- What it does: forms the rear half of the carriage that carries a laser along a beam, and holds the motor that drives it.
- Datum: the beam's centre, midway between the wheels.
- Axles: four M5, at ±34 mm and 30.2 mm above and below, running on to a second plate in front. Nuts with 11.8 mm flanges bear on this plate. The lower pair needs about 1 mm of movement each way to squeeze the wheels to the beam.
- Motor: NEMA 17, with its axis 44 mm below the datum. It has a 22 mm boss and four M3 threads, 4.5 mm deep, on a 31 mm square. Belt pull up to 30 N.
- Two 3 mm leads are tied at the left edge, 13 mm above the datum.
- The table is 150 mm below, and 50 mm thick work must pass.
- Indoors, 3,000 a year.

A 30 N belt pull and four clamped axles load this plate lightly, so I cut it by laser from 8 mm clear acrylic and drill the holes under 5.7 mm. Through 8 mm, an M3 x 12 screw reaches 4 mm into the motor's 4.5 mm thread and does not bottom.

The outline is 82 mm wide, from 37 mm above the datum to 64 below. That puts at least 6.8 mm round the upper axle centres, so a flange nut of 5.9 mm radius sits fully on the plate. The lower edge is 86 mm above the table.

Upper axles pass through 5.2 mm holes, which locate them. Lower ones stand in upright slots 5.7 x 7.7 mm, for the squeeze.

The motor's boss has a 23 mm hole and its screws have 3.4 mm holes. The lowest two leave 2.8 mm of acrylic below them, so they are tightened to only 0.1 N m.

A 3.4 mm hole 8 mm from the left edge takes the cable tie. The sides are nicked to 72 mm wide near the motor's axis.

CAD program (OpenSCAD, mm):

```openscad
// Motor plate.

$fn = 96;

GRID = 20;
SLOT_MOUTH = 9.2;
CLEAR_M3 = 3.4;
PLATE_T = 8;  // sheet sorted to 7.7 to 8.3, so that no screw bottoms
PLATE_R = 2;
CARRIAGE_W = 82;
CARRIAGE_TOP = 37;  // heights on the carriage count from the beam's centre
CARRIAGE_BOTTOM = -64;
CARRIAGE_NICK = -42;
CARRIAGE_NICK_W = 72;
CARRIAGE_EAR = -58;
TOOL_HOLE_ROWS = [29, -53];  // tool holes in the front plate, none here; the upper row only sets the tie hole's distance from the edge
AXLE_HOLE = 5.2;  // drilled, for the upper axles
AXLE_SLOT_W = 5.7;  // the lower axles stand in slots, as narrow as the laser cuts them
PRELOAD_TRAVEL = 2;
WHEEL_D = 24;
WHEEL_TREAD_W = 5.6;  // over both crests; the flanks outside them lie at 45 degrees
X_WHEELBASE = 68;
MOTOR_HOLES = 31;
MOTOR_BOSS_HOLE = 23;
MOTOR_OFFSET = 44;  // from the centre of the rail that the motor drives along
CARRIAGE_TIE_Y = 13;
WHEEL_LIFT = (WHEEL_D + WHEEL_TREAD_W - SLOT_MOUTH) / 2;  // axle off the rail's face, with both flanks on the lips
AXLE_ROW = GRID + WHEEL_LIFT;
TIE_HOLE_AT = CARRIAGE_TOP - TOOL_HOLE_ROWS[0];  // from the plate's edge
SIDES = [-1, 1];

// The right half of an outline, from the bottom up, and its mirror image.
function both_sides(half) = concat(
    half,
    [for (i = [len(half) - 1 : -1 : 0]) [-half[i][0], half[i][1]]]
);

module plate_outline(points) {
    // inner corners, then outer corners
    offset(r = -PLATE_R) offset(delta = PLATE_R)
        offset(r = PLATE_R) offset(delta = -PLATE_R)
            polygon(points);
}

// Round holes for the upper axles, upright slots for the lower.
module axle_holes(wheelbase) {
    for (s = SIDES) {
        translate([s * wheelbase / 2, AXLE_ROW])
            circle(d = AXLE_HOLE);
        translate([s * wheelbase / 2, -AXLE_ROW])
            hull()
                for (t = SIDES)
                    translate([0, t * PRELOAD_TRAVEL / 2])
                        circle(d = AXLE_SLOT_W);
    }
}

// The face for a NEMA 17 flange.
module motor_holes(y) {
    translate([0, y]) {
        circle(d = MOTOR_BOSS_HOLE);
        for (sx = SIDES, sy = SIDES)
            translate([sx * MOTOR_HOLES / 2, sy * MOTOR_HOLES / 2])
                circle(d = CLEAR_M3);
    }
}

CARRIAGE_EDGE = [
    [CARRIAGE_W / 2, CARRIAGE_BOTTOM],
    [CARRIAGE_W / 2, CARRIAGE_EAR],
    [CARRIAGE_NICK_W / 2, CARRIAGE_NICK],
    [CARRIAGE_W / 2, CARRIAGE_NICK + (CARRIAGE_W - CARRIAGE_NICK_W) / 2],
    [CARRIAGE_W / 2, CARRIAGE_TOP],
];

module plate() {
    linear_extrude(height = PLATE_T)
        difference() {
            plate_outline(both_sides(CARRIAGE_EDGE));
            axle_holes(X_WHEELBASE);
            motor_holes(-MOTOR_OFFSET);
            translate([TIE_HOLE_AT - CARRIAGE_W / 2, CARRIAGE_TIE_Y])
                circle(d = CLEAR_M3);
        }
}

plate();
```
